The filler cap of a pesticide tank needs a seal. The cap is opened twenty times a day by people in gloves, so the seal must stay in the cap and not fall into the tank.

The tank neck ends in a flat lip, 72.4 mm inside and 76.1 mm outside. Facing it is the cap's flat inner roof, 76.6 mm across at its edge. With the cap closed by hand the two are 1.6 mm apart. A strainer basket hangs in the neck just below the lip; the inside of its rim is 68 mm. A vent valve in the middle of the cap, 16 mm across, must stay free. There is no pressure beyond sloshing liquid. We build 3,000 tanks a year.

A flat ring between two flat faces is enough here. It is cut from 2 mm EPDM sheet on a steel-rule die, since 3,000 a year would not justify a mould for so plain a shape. EPDM suits water-based sprays; oily concentrates are to be tested.

Closing to 1.6 mm squeezes the ring by 0.4 mm, a fifth of its thickness. That seals the lip at hand torque.

The outside is 77.3 mm, 0.7 mm larger than the cap's roof, so the ring presses in and stays there when the cap comes off. The bore is 68 mm, in line with the strainer's rim. The ring therefore covers the whole lip even if it sits a little off centre, and it stays well clear of the vent.

CAD program (build123d, mm):

```python
"""Filler seal."""

import functools
from math import cos, hypot, radians, sin
from build123d import *

FILLER_D = 80
SEAL_THICK = 2
FILLER_SEAL = (FILLER_D - 2.7, FILLER_D - 12)
CUT = Mode.SUBTRACT
FOOTED = (Align.CENTER, Align.CENTER, Align.MIN)


def turned(point, angle):
    a = radians(angle)
    return (point[0] * cos(a) - point[1] * sin(a), point[0] * sin(a) + point[1] * cos(a))


def circle_of(diameter, count=4, start=45):
    return [turned((diameter / 2, 0), start + k * 360 / count) for k in range(count)]


def hexagon(flat, corner=()):
    return [(*p, *corner) for p in circle_of(2 * flat / cos(radians(30)), 6, 30)]


def oblong(u0, u1, v0, v1, corner=()):
    return [(u0, v0, *corner), (u1, v0, *corner), (u1, v1, *corner), (u0, v1, *corner)]


def outline(corners):
    """A sketch through corners (u, v) or (u, v, radius)."""
    sketch = Face(Wire.make_polygon([p[:2] for p in corners]))
    for radius in sorted({p[2] for p in corners if len(p) > 2}):
        sketch = sketch.fillet_2d(radius, [v for v in sketch.vertices() if any(p[2:] == (radius,) and hypot(v.X - p[0], v.Y - p[1]) < 1e-6 for p in corners)])
    return sketch if sketch.normal_at().Z > 0 else -sketch


def prism(sketch, start, end):
    return Solid.extrude(Pos(0, 0, start) * sketch, (0, 0, end - start))


def revolved(profile):
    """A profile of (radius, height) revolved about z."""
    return Solid.revolve(Plane.XZ * outline(profile), 360, Axis.Z)


def peg(diameter, start, end, end_diameter=None):
    return revolved([(0, start), (diameter / 2, start), ((end_diameter or diameter) / 2, end), (0, end)])


def tube(diameter, bore, start, end):
    return revolved(oblong(bore / 2, diameter / 2, start, end))


def ring(diameter, bore, height):
    with BuildPart() as built:
        Cylinder(diameter / 2, height, align=FOOTED)
        Hole(bore / 2)
    return built.part


def socket_screw(diameter, length, head, key):
    r, top = diameter / 2, head[-1][1]
    with BuildPart() as screw:
        add(revolved([(0, -length), (r - 0.35, -length), (r, 0.35 - length), (r, 0), *head, (0, top)]))
        add(prism(outline(hexagon(key / 2)), 0.45 * top, top), mode=CUT)
    return screw.part


def cap_screw(diameter, length):  # ISO 4762
    head, key = {3: (5.5, 2.5), 4: (7, 3), 5: (8.5, 4)}[diameter]
    return socket_screw(diameter, length, [(head / 2, 0), (head / 2, diameter - 0.3), (head / 2 - 0.3, diameter)], key)


def button_screw(diameter, length):  # ISO 7380
    r, high = 0.95 * diameter, 0.55 * diameter
    return socket_screw(diameter, length, [(r, 0), (r, 0.15 * high), (0.8 * r, 0.6 * high), (0.45 * r, high)], {3: 2, 4: 2.5, 5: 3}[diameter])


def lock_nut(diameter):  # M3 and M4 to ISO 10511, M5 to ISO 7040
    flats, body, height = {3: (5.5, 2.4, 4), 4: (7, 3.2, 5), 5: (8, 4.7, 6.2)}[diameter]
    with BuildPart() as nut:
        with BuildSketch():
            RegularPolygon(flats / 2, 6, major_radius=False)
        extrude(amount=body)
        add(peg(flats - 0.4, body, height, 0.8 * flats))
        Hole(diameter / 2)
    return nut.part


def insert(diameter, length):
    with BuildPart() as built:
        add(tube(diameter + 1, diameter, -length, 0))
    return built.part


cap_screw, button_screw, lock_nut, insert, ring = map(functools.cache, (cap_screw, button_screw, lock_nut, insert, ring))

result = ring(*FILLER_SEAL, SEAL_THICK)
```
